Corner housing of a 10 kg robot arm. It holds two drive units whose axes cross at a right angle; the crossing is the datum.

- Lower drive: seat 133 mm below, flange 135 diameter, sixteen M5 on a 124 circle. Its motor, 89 diameter, reaches 73 mm up behind the seat.
- Side drive: seat 64 mm out, flange 135 diameter, sixteen M6 on a 120 circle. Its motor, 107 diameter, reaches 77 mm behind the seat.
- Screws enter from the drives' outer ends and stand 9 mm past the seats.
- Each drive has one dowel on its screw circle: 5 diameter below, standing 5 mm past the seat, and 6 diameter at the side, standing 6 mm past it.
- A cable socket, 7 diameter, sits beside each motor on the outer side of the corner, 48 mm from the lower drive's axis and 57 mm from the side drive's. It must pass the seat with the motor.
- Neighbours: the foot, 149 diameter at its top, begins 165.5 mm below, and the upper arm's barrel, 152 diameter, begins 122.5 mm out; both joints turn, with a 1 mm gap. A face seal, 142 outside and 3 deep, sits in each mouth.
- The side joint gives up to 840 N m, which passes down to the foot.
- Circuit boards and plugs behind both motors must be reachable with the drives in place.
- IP67, metal dust; 100 a year.

Two motors nearly meet inside this corner, so it has to be a thin hollow elbow with precise seats. I sand cast it in A356 round one core and machine only what mates. A pattern is affordable at 100 a year; a die isn't.

The barrels are 152 mm across to match the upper arm's, with a 6 mm wall. In the closed barrel below the opening, 840 N m gives 840,000 / 96,600 = 9 MPa. The opened corner is weaker and needs a load test.

Inside each mouth stands a ring 11 mm thick, faced, bored for the motor and tapped right through, so the screws' 9 mm all finds thread.

The outer corner is cut off on a 45° plane. That one opening faces the backs of both motors, and it also lets the core be supported and cleaned out. Four blind M4 bosses round it take a cover and gasket.

The lower circuit board misses the brief in part. Its plugs can be reached, but one of its three screws lies under the side motor, with less than 2 mm over its head, so the board can't be unscrewed with the side drive in place. The casting can't cure that while the seats stay where they are. The board must be held by its other two screws, with the third post left as a plain rest.

The model, in build123d:

```python
"""Shoulder. The origin is the crossing of the two axes. The lower drive lies along +Y, so +Y is down; the side drive lies along +X."""

import math
from collections import namedtuple
from functools import cache
from types import SimpleNamespace as Sizes
from build123d import *

DECK_Z = 894
ARM_Y, PAD_T = 572, 6
BASE_Z = DECK_Z + PAD_T
SHOULDER_H = 245
UPPER_ARM = 710
FOREARM = 540
WRIST_OFFSET = 150
ARM_OFFSET = 212
BASE_H = 80
SEAM = 1
RIM = 8
SEAL = 3
STOCK = 2
SADDLE_R = 52
LARGE = dict(board="large", small_m=3, pin=4, posts=31, ring=26, ties=16, links=16)
SMALL = dict(board="small", small_m=2.5, pin=3, posts=23, ring=19, ties=8, links=8)
DRIVES = {
    40: Sizes(size=40, r=67.5, spline=24, circle=60, m=6, tie=90, gear=53, cup=51.5, pilot=54, boss=32, boss_t=6, bore=16, pcd=25, cup_m=8, cup_l=30, wave=20,
              inner=35, outer=50, roller=13, lip=3, flange=6, sensor=54.5, sensor_t=12, slot=5, out=48.5, grip=10, link_l=20,
              housing=53.5, stator=47, gap=32, stack=22, head=5, shaft=17.5, ball=23.5, ball_w=7, tube=13, brake=44, coil=10, peg=18, **LARGE,
              ratio=160, watts=800, torque=2.9, rated=370, peak=840, hold=4.0, bearing="6807", grams=(880, 340, 170, 350, 760, 220, 450)),
    32: Sizes(size=32, r=55, spline=20, circle=50, m=5, tie=80, gear=44, cup=41.5, pilot=44.5, boss=26, boss_t=5, bore=13, pcd=20, cup_m=6, cup_l=25, wave=16,
              inner=30, outer=45, roller=13, lip=2, flange=6, sensor=45.2, sensor_t=10, slot=5, out=41.4, grip=8, link_l=16,
              housing=44.5, stator=38, gap=26, stack=18, head=5, shaft=15, ball=21, ball_w=7, tube=12, brake=36.5, coil=8, peg=16, **LARGE,
              ratio=120, watts=400, torque=1.6, rated=150, peak=400, hold=2.4, bearing="6806", grams=(490, 170, 90, 300, 420, 135, 300)),
    25: Sizes(size=25, r=42.5, spline=14, circle=37.5, m=4, tie=70, gear=34, cup=31.5, pilot=33.5, boss=20, boss_t=4, bore=10, pcd=15, cup_m=5, cup_l=25, wave=12,
              inner=20, outer=32.5, roller=10, lip=5, flange=5, sensor=33.5, sensor_t=8, slot=4, out=30, grip=9, link_l=16,
              housing=33, stator=27.5, gap=18, stack=17, head=4, shaft=10, ball=16, ball_w=7, tube=8, brake=30, coil=6, peg=12, **SMALL,
              ratio=100, watts=200, torque=0.75, rated=58, peak=160, hold=1.0, bearing="6804", grams=(240, 75, 50, 150, 210, 70, 215)),
    20: Sizes(size=20, r=35, spline=12, circle=31, m=3, tie=60, gear=30, cup=26, pilot=27.5, boss=16, boss_t=3.5, bore=7, pcd=11, cup_m=4, cup_l=20, wave=10,
              inner=15, outer=27.5, roller=10, lip=4, flange=5, sensor=27.5, sensor_t=7, slot=4, out=24.5, grip=6, link_l=12,
              housing=27, stator=21.5, gap=14.5, stack=17, head=4, shaft=8.5, ball=13, ball_w=5, tube=6.5, brake=26.5, coil=5, peg=10, **SMALL,
              ratio=100, watts=150, torque=0.48, rated=37, peak=100, hold=0.6, bearing="6803", grams=(135, 42, 35, 120, 125, 45, 165)),
}
DRIVES["32B"] = Sizes(**{**vars(DRIVES[32]), **dict(r=67.5, circle=62, inner=45, outer=57.5, sensor=57.3, slot=2.5, out=53.5, links=12, grams=(490, 170, 90, 330, 420, 135, 300))})
BRAKE_H = 14
BOARD_T = 1.6
SOCKET_R = 3.5
DISC_T = 3.2
DISC_GAP = 0.4
HEAD_T = 2.5
STANDOFF = 6
FITTED, NIP = 0.3, 0.03
for s in DRIVES.values():
    s.z_spline, s.z_cup = s.flange + s.spline, s.flange + s.gear
    s.z_roller = s.z_cup + s.lip
    s.z_top = s.z_roller + s.roller
    s.z_clamp = s.z_top + 6
    s.z_face = s.z_clamp + 1 + s.sensor_t
    s.land = s.inner + 2
    s.z_wall = -5
    s.z_stack = s.z_wall - 1.5 - s.head
    s.z_room = s.z_stack - s.stack - s.head - 1.5
    s.z_rim, s.z_shield = s.z_room - 2, s.z_room - s.ball_w - 1.5
    s.z_wave, s.z_shoulder = s.flange + 1, s.z_roller - FITTED + NIP
    s.z_brake = s.z_shield - BRAKE_H
    s.z_head = s.z_brake - DISC_T - 2 * DISC_GAP
    s.z_board = s.z_head - HEAD_T - STANDOFF
    s.z_end = s.z_board - BOARD_T
    s.shield = (s.stator + s.housing) / 2
    s.lining = min(s.brake - 2.5, s.shield - 4)
    s.sleeved = s.r > DRIVES[s.size].r
    s.socket = s.housing + SOCKET_R
    s.seat = s.tie - s.z_clamp + 2  # thickness of the casting's ring
EARTH_M = 4
LINKS = {
    "Shoulder": Sizes(wall=6, legs=(122, SHOULDER_H - BASE_H), rows=[(-165, 76), (122, 76)], cover=(45, 10, 0.55), m=4),
    "Upper arm": Sizes(wall=6, legs=(ARM_OFFSET - 122, ARM_OFFSET - 130), cover=(25, 12, 0.55), m=4,
                       rows=[(-UPPER_ARM - 90, 64), (-UPPER_ARM, 64), (-590, 58), (-450, SADDLE_R), (-330, SADDLE_R), (-140, 62), (0, 76), (90, 76)]),
    "Elbow": Sizes(wall=5, legs=(130, 135), rows=[(-135, 58), (-120, 58), (0, 64), (130, 64)], cover=(45, 8, 0.55), m=4),
    "Forearm": Sizes(wall=5, legs=(76, FOREARM - 135), rows=[(-405, 58), (-295, SADDLE_R), (-160, SADDLE_R), (-70, 51), (76, 51)], cover=(45, 6, 0.42), m=3),
    "Wrist": Sizes(wall=5, legs=(WRIST_OFFSET - 76, 87), rows=[(-87, 47), (-80, 47), (0, 55), (55, 51), (74, 51)], cover=(45, 6, 0.5), m=3),
}
JOINTS = {
    "J1": Sizes(size="32B", motor="Shoulder", leg="y", output="Base", proud=50, swing=180, speed=120),
    "J2": Sizes(size=40, motor="Shoulder", leg="x", output="Upper arm", proud=36, swing=180, speed=120),
    "J3": Sizes(size=32, motor="Elbow", leg="x", output="Upper arm", proud=40, swing=270, speed=180),
    "J4": Sizes(size=25, motor="Elbow", leg="y", output="Forearm", proud=48, swing=190, speed=180),
    "J5": Sizes(size=20, motor="Forearm", leg="x", output="Wrist", proud=27, swing=180, speed=180),
    "J6": Sizes(size=20, motor="Wrist", leg="y", output="Flange", proud=63, swing=225, speed=180),
}
X, Y, Z = Vector(1, 0, 0), Vector(0, 1, 0), Vector(0, 0, 1)
FOOT = Vector(0, ARM_Y, BASE_Z)
P2 = FOOT + Z * SHOULDER_H
P3 = P2 + Z * UPPER_ARM
P5 = P3 - Y * FOREARM
P6 = P5 - X * WRIST_OFFSET
FRAMES = {name: Plane(at, x, x.cross(y)) for name, at, x, y in (
    ("Shoulder", P2, -X, -Z), ("Upper arm", P2 - X * ARM_OFFSET, X, Z), ("Elbow", P3, -X, -Y), ("Forearm", P5, -X, Y), ("Wrist", P6, X, -Z))}
THREADS = {2: (0.4, 2.4, 3.8, 0.9), 2.5: (0.45, 2.9, 4.5, 2), 3: (0.5, 3.4, 5.5, 2.5), 4: (0.7, 4.5, 7, 3), 5: (0.8, 5.5, 8.5, 4), 6: (1, 6.6, 10, 5), 8: (1.25, 9, 13, 6), 10: (1.5, 11, 16, 8), 12: (1.75, 13.5, 18, 10)}
PITCH, CLEAR, HEAD, KEY = ({m: row[k] for m, row in THREADS.items()} for k in range(4))
DOWN = (Align.CENTER, Align.CENTER, Align.MAX)
Holes = namedtuple("Holes", "face points kind d depth blind fine", defaults=[False, None])  # face: a plane that looks out of the metal; kind: drill, tap, ream, sink or counterbore; fine: a pitch


def around(r, count, start=0):
    return [(r * math.cos(a), r * math.sin(a)) for a in (math.radians(start + 360 * k / count) for k in range(count))]


def tap_drill(m, fine=None):
    return round(round((m - (fine or PITCH[m])) * 20 + 0.01) / 20, 2)


SINK = 2.26  # a countersink's mouth, in diameters of its ISO 10642 screw


def countersink(m):
    Cone(CLEAR[m] / 2, SINK * m / 2, (SINK * m - CLEAR[m]) / 2, align=DOWN, mode=Mode.SUBTRACT)


def drill(*patterns):
    """Cuts patterns of holes into the part that is being built."""
    for h in patterns:
        with Locations(*[h.face.location * Pos(x, y) for x, y in h.points]):
            Cylinder((CLEAR[h.d] if h.kind == "sink" else h.d) / 2, h.depth, align=DOWN, mode=Mode.SUBTRACT)
            if h.kind == "tap" and h.blind:
                Cylinder(tap_drill(h.d) / 2, h.depth + 2 * PITCH[h.d], align=DOWN, mode=Mode.SUBTRACT)
            if h.kind == "sink":
                countersink(h.d)


def anticlockwise(points):
    area = sum(a[0] * b[1] - b[0] * a[1] for a, b in zip(points, [*points[1:], points[0]]))
    return list(points) if area > 0 else list(points)[::-1]


def broken(profile, edge=0.3):
    """A turned profile (r, z) with its square outer edges chamfered; a third number gives a corner a chamfer of its own."""
    profile, out = anticlockwise(profile), []
    for a, b, c in zip([profile[-1], *profile], profile, [*profile[1:], profile[0]]):
        u, v = (Vector(*b[:2]) - Vector(*a[:2])).normalized(), (Vector(*c[:2]) - Vector(*b[:2])).normalized()
        size = b[2] if len(b) > 2 else edge
        cut = size and b[0] > 0 and u.cross(v).Z > 0.99
        out += [(b[0] - size * u.X, b[1] - size * u.Y), (b[0] + size * v.X, b[1] + size * v.Y)] if cut else [b[:2]]
    return out


def outline(points, plane=Plane.XY):
    """A polygon on a plane; a third number rounds a corner."""
    points, ends = anticlockwise(points), []
    for a, b, c in zip([points[-1], *points], points, [*points[1:], points[0]]):
        at, radius = Vector(*b[:2]), b[2] if len(b) > 2 else 0
        u, v = (at - Vector(*a[:2])).normalized(), (Vector(*c[:2]) - at).normalized()
        lead = radius * math.tan(math.radians(u.get_angle(v)) / 2) if radius else 0
        ends.append((at - u * lead, u, at + v * lead))
    edges = [Edge.make_tangent_arc(*corner) for corner in ends if corner[0] != corner[2]]
    edges += [Edge.make_line(a[2], b[0]) for a, b in zip(ends, [*ends[1:], ends[0]]) if a[2] != b[0]]
    return plane.location * Face(Wire(edges))


def turn(profile, edge=0.3, mode=Mode.ADD):
    """Revolves a profile (r, z) about z."""
    revolve(outline(broken(profile, edge), Plane.XZ), Axis.Z, mode=mode)


def tie_circle(s):
    return around(s.circle, s.ties, 180 / s.ties)


def link_circle(s):
    return around(s.out, s.links, 180 / s.links)


def keeper_circle(s):
    return around(s.circle, 2, 45)


def peg_hole(s, face, depth, tight=0, blind=False):
    """One dowel in the motor housing's flange clocks the cartridge to its casting, and the gear to both."""
    return Holes(face, [(-s.circle, 0)], "ream", s.m - 2 * tight, depth, blind)


def radius_at(rows, s):
    """The radius at s, on a curve that passes through the rows and never overshoots them."""
    rates = [(b[1] - a[1]) / (b[0] - a[0]) for a, b in zip(rows, rows[1:])]
    slopes = [0, *(2 * p * q / (p + q) if p * q > 0 else 0 for p, q in zip(rates, rates[1:])), 0]
    for (s0, r0), (s1, r1), p, q in zip(rows, rows[1:], slopes, slopes[1:]):
        if s0 <= s <= s1:
            t, h = (s - s0) / (s1 - s0), s1 - s0
            return r0 + (r1 - r0) * t * t * (3 - 2 * t) + h * t * (1 - t) * ((1 - t) * p - t * q)
    return rows[0 if s < rows[0][0] else -1][1]


def hoop(ball, r, s, end=None):
    """The section at s from a corner of radius ball. Sections lean toward the mitre as they near it: the outer side closes as a sphere, the inner as a blended crease.
    end: the y of a second corner, mirrored."""
    far, points = abs(s), []
    lean, fill = max(1 - far / (3 * ball), 0) ** 2, max(1 - far / (0.6 * ball), 0) ** 2 * ball / 16
    for k in range(11):
        side, z = r * math.cos(k * math.pi / 10), r * math.sin(k * math.pi / 10)
        if side > 0:
            side += fill * side / r
        elif far + side * lean < 0:
            side = -(math.sqrt(side**2 * (1 + lean**2) - far**2) + far * lean) / (1 + lean**2)
        x, y = (far + side * lean, side) if s > 0 else (side, far + side * lean)
        points.append((x, y if end is None else end - y, z))
    step = r * math.pi / 10
    return Wire([Edge.make_spline([(x, y, way * z) for x, y, z in points][::way], [Z * (way * step / pace), Z * (-way * step / pace)], parameters=[pace * k for k in range(11)], scale=False)
                 for way, pace in ((1, 1), (-1, 2))])


def stations(ball, end):
    out = [ball / 8]
    while out[-1] < end:
        out.append(out[-1] + ball / 4 * (1 + min(max(out[-1] / ball - 2, 0) * 0.4, 1)))
    return out


@cache
def skin(name, wall=0):
    """A link's body, or the room under a wall of that thickness; it runs on past the seams."""
    link = LINKS[name]
    radius, ball = lambda s: radius_at(link.rows, s) - wall, radius_at(link.rows, 0)
    hoops = [hoop(ball, radius(s), s) for s in stations(ball, 3 * ball)[::-1]]
    if name == "Upper arm":
        top, low = radius_at(link.rows, -UPPER_ARM), stations(ball, UPPER_ARM / 2)
        hoops += [hoop(ball, radius(-s), -s) for s in low]
        hoops += [hoop(top, radius(s - UPPER_ARM), -s, UPPER_ARM) for s in stations(top, UPPER_ARM / 2)[::-1] if UPPER_ARM - s > low[-1] + top / 4]
        hoops += [hoop(top, top - wall, s, UPPER_ARM) for s in stations(top, 3 * top)]
    else:
        hoops += [hoop(ball, radius(-s), -s) for s in stations(ball, max(3 * ball, link.legs[1] + 60))]
    return Solid.make_loft(hoops)


def seam_of(joint):
    """Where a joint's seam lies on the casting that holds its motor: the distance from the corner, and the barrel's radius."""
    j = JOINTS[joint]
    link = LINKS[j.motor]
    far = link.legs[j.leg == "y"]
    return far, radius_at(link.rows, far if j.leg == "x" else -far)


def cartridge(joint, link=None):
    """The frame of a joint's cartridge, which is its drive unit, in the product or in a link's own coordinates. Its y points to the outer side of the corner."""
    j = JOINTS[joint]
    way, outer = (X, -Y) if j.leg == "x" else (Y, -X)
    place = FRAMES[j.motor].location * Plane(way * (seam_of(joint)[0] + j.proud - DRIVES[j.size].z_face), outer.cross(way), way).location
    return Plane(FRAMES[link].location.inverse() * place if link else place)


def covers(name):
    """For each corner of a link, the plane on which its cover lies, and the places of the cover's four screws on it."""
    link, out = LINKS[name], []
    slant, offset, spread = link.cover
    c, s = math.cos(math.radians(slant)), math.sin(math.radians(slant))
    for y0, way in [(0, 1), (UPPER_ARM, -1)][:1 + (name == "Upper arm")]:
        normal, ball = Vector(-c, -s * way), radius_at(link.rows, -y0)
        plane, points = Plane(Y * y0 + normal * offset, Z, normal), []
        far = (spread * ball * c - offset) / s
        for r, leg in ((radius_at(link.rows, -y0 + way * ball / 2), "x"), (radius_at(link.rows, -y0 - way * (far + ball / 3)), "y")):
            side = spread * r
            x, y = ((side * s - offset) / c, -side) if leg == "x" else (-side, (side * c - offset) / s)
            height = math.sqrt((r - link.m - 4.5) ** 2 - side**2)
            points += [tuple(plane.to_local_coords(Vector(x, y0 + way * y, z)))[:2] for z in (-height, height)]
        out.append((plane, points))
    return out


def ports(name):
    """Each joint that a casting takes part in: its frame, its sizes, the barrel's radius, the height of the seam in that frame, and whether the motor is on this side."""
    return [Sizes(joint=joint, frame=cartridge(joint, name), s=DRIVES[j.size], r=seam_of(joint)[1], wall=LINKS[name].wall, z=DRIVES[j.size].z_face - j.proud, motor=j.motor == name)
            for joint, j in JOINTS.items() if name in (j.motor, j.output)]


def mouth(p):
    """The plane of a casting's end at a port, looking out of it."""
    if p.joint == "J6":
        return p.frame
    return p.frame.offset(p.z - SEAM / 2) if p.motor else Plane(p.frame.origin + p.frame.z_dir * (p.z + SEAM / 2), p.frame.x_dir, -p.frame.z_dir)


def ring_solid(frame, profile):
    with BuildPart() as ring:
        turn(profile, 0)
    return frame.location * ring.part


def cast_rings(p):
    """What stands into a casting's room at a port, as cast: the rim of its mouth, and the ring that the screws go into or through."""
    s, r, room = p.s, p.r - 1, p.r - p.wall - 3
    blend = 1 if p.joint == "J5" and p.motor else r - room  # the screws of J4 pass close behind the ring of J5

    def web(bore, low, top):
        return [(bore, top), (room, top), (r, top + r - room), (r, low - blend), (room, low), (bore, low)]

    if p.motor:
        rim = [(p.r - RIM - STOCK, p.z + 8), (r, p.z + 8), (r, p.z - 18), (p.r - RIM - STOCK, p.z - 8)]
        ring = web(s.housing - STOCK, -s.seat, STOCK + 3 * (p.joint == "J6"))
    else:
        rim = [(p.r - RIM - STOCK, p.z - 8), (r, p.z - 8), (r, p.z + 18), (p.r - RIM - STOCK, p.z + 8)]
        ring = web(link_bore(s) - STOCK, s.z_face - 2, s.z_face + s.grip + STOCK)
    return [ring_solid(p.frame, profile) for profile in ([ring] if p.joint == "J6" else [rim, ring])]


def link_bore(s):
    return round(s.out - HEAD[s.m] / 2 - 1)


def port_cuts(p):
    """The round cuts at a port, as (radius, from, to) in depth below the casting's end; the last of an output's is the spot face behind its flange."""
    s = p.s
    if p.joint == "J6":
        return [(s.housing, 0, s.seat + 1)]
    if p.motor:
        face = p.z - SEAM / 2
        return [(p.r - RIM + SEAL, 0, SEAL), (p.r - RIM, 0, 16), (s.r + 0.5, 0, face), (s.housing, face, face + s.seat + 1)]
    face = s.z_face - p.z - SEAM / 2
    return [(p.r - RIM, 0, 16), (s.sensor, face - 3, face), (link_bore(s), face, face + s.grip + 3), (s.out + HEAD[s.m] / 2 + 1, face + s.grip, face + s.grip + 4)]


def earth_spot(s):
    """The earth screw on the back of a link's flange, opposite the dowel."""
    return 0.5 - s.out, 0


def port_holes(p):
    """A motor's seat has two reliefs for the tips of the keepers, the two screws that hold a drive together before it is fitted. The upper arm has one earth screw, at its lower end."""
    s = p.s
    if p.motor:
        return [Holes(p.frame, tie_circle(s), "tap", s.m, s.seat + 0.5), Holes(p.frame, [(0, s.socket)], "counterbore", 10, s.seat + 0.5), peg_hole(s, p.frame, s.seat + 0.5),
                Holes(p.frame, keeper_circle(s), "counterbore", s.m + 1, 1.5, True)]
    face = Plane(p.frame.origin + p.frame.z_dir * s.z_face, p.frame.x_dir, -p.frame.z_dir)
    return [Holes(face, link_circle(s), "drill", CLEAR[s.m], s.grip), Holes(face, [(s.out, 0)], "ream", s.pin, s.grip)] + [Holes(face, [earth_spot(s)], "tap", EARTH_M, s.grip)] * (p.joint != "J3")


def cover_holes(name):
    return [Holes(plane, points, "tap", LINKS[name].m, 2 * LINKS[name].m, True) for plane, points in covers(name)]


def beyond(plane, size=400):
    """All that lies in front of a plane, near its origin."""
    return Solid.make_box(size, size, size / 2, Plane(plane.from_local_coords((-size / 2, -size / 2, 0)), plane.x_dir, plane.z_dir))


def past(p, stock=0):
    return Solid.make_cylinder(p.r + 25, 260, mouth(p).offset(stock))


@cache
def cast_room(name):
    """The hollow that the sand core leaves: the room, less rims, rings and the bosses for the covers' screws."""
    link = LINKS[name]
    with BuildPart() as room:
        add(skin(name, link.wall))
        for p in ports(name):
            add(cast_rings(p), mode=Mode.SUBTRACT)
        for plane, points in covers(name):
            add([ring_solid(Plane(plane.location * Pos(x, y)), [(0, 6), (link.m + 2.5, 6), (link.m + 2.5, -3 * link.m - 3, 2), (0, -3 * link.m - 3)]) for x, y in points], mode=Mode.SUBTRACT)
    return room.part


name = "Shoulder"

with BuildPart() as casting:
    add(skin(name))
    add(cast_room(name), mode=Mode.SUBTRACT)
    add([past(p) for p in ports(name)], mode=Mode.SUBTRACT)
    add([beyond(plane, 500) for plane, _ in covers(name)], mode=Mode.SUBTRACT)
    for p in ports(name):
        for r, start, end in port_cuts(p):
            with Locations(mouth(p).offset(-start).location):
                Cylinder(r, end - start, align=DOWN, mode=Mode.SUBTRACT)
        drill(*port_holes(p))
    drill(*cover_holes(name))

result = casting.part
```
